This part closes one end of a tubular link that keeps a manipulator's elbow upright, and connects it to a rod end. Turning the tube must change the link's length, so this end has a left-hand thread and the far end a right-hand one.

All distances run along the link from the middle of the rod end's eye:

- The rod end's shank is M30 × 2 left-hand and ends at 110 mm.
- Its lock nut, 46 mm across flats, lies between 58 and 73 mm and tightens against this part.
- The steel tube, 60.3 × 4 mm, begins at 150 mm.
- The link pulls with up to 31 kN.
- The shank must be free to screw further in.

We need 40 a year.

The shank ends 40 mm short of the tube, so the plug has to reach out to it. It is turned from S355, which welds to the tube.

A nose 42 mm across runs out to the lock nut and holds 37 mm of engaged thread. Its wall outside the thread has 679 mm², so 31 kN gives 46 N/mm². Behind the thread the bore opens to 32 mm and runs right through, which leaves the shank room to screw in.

At the tube, a 45° bevel takes a butt weld through the wall. A spigot 52 mm across and 15 mm long centres the plug in the tube's 52.3 mm bore and backs the weld. The tube's section there is 708 mm², or 44 N/mm², so the joint is as strong as the nose. A slope leads from the nose up to the tube's diameter.

The model, in FreeCAD:

```python
"""Left hand plug. With a thread of each hand, the link is set like a turnbuckle until the elbow stands plumb."""

import FreeCAD as App
import Part
from FreeCAD import Vector

LINK_D = 60.3
LINK_WALL = 4
LINK_START = 150
ROD_END_THREAD, ROD_END_LENGTH = (30, 2), 110  # ISO 12240-4, from the eye's middle
NOSE_D = 42
NOSE_FROM = 73


def turned(points, edge=0.0):
    """Half section through (diameter, height) points, with its outside square corners broken by edge."""
    corners = [Vector(d / 2, 0, z) for d, z in points]
    sense = sum(a.cross(b).y for a, b in zip(corners, corners[1:] + corners[:1]))
    outline = []
    for before, here, after in zip(corners[-1:] + corners[:-1], corners, corners[1:] + corners[:1]):
        come, go = here - before, after - here
        if edge and here.x > 0 and abs(come.dot(go)) < 1e-6 and come.cross(go).y * sense > 0 and min(come.Length, go.Length) > 2.4 * edge:
            outline += [here - come * (edge / come.Length), here + go * (edge / go.Length)]
        else:
            outline.append(here)
    return Part.Face(Part.makePolygon(outline + outline[:1]))


inside, bore, end, thread_end = LINK_D - 2 * LINK_WALL - 0.3, ROD_END_THREAD[0], LINK_START + 15, ROD_END_LENGTH + 8
root, bevel = inside + 1.3, LINK_WALL - 0.5
profile = turned([(bore, NOSE_FROM), (NOSE_D, NOSE_FROM), (NOSE_D, LINK_START - 20), (LINK_D, LINK_START - 11), (LINK_D, LINK_START - bevel), (root, LINK_START), (inside, LINK_START),
                  (inside, end), (bore + 2, end), (bore + 2, thread_end), (bore, thread_end)], 1)

result = profile.revolve(Vector(0, 0, 0), Vector(0, 0, 1), 360)
Part.show(result)
```
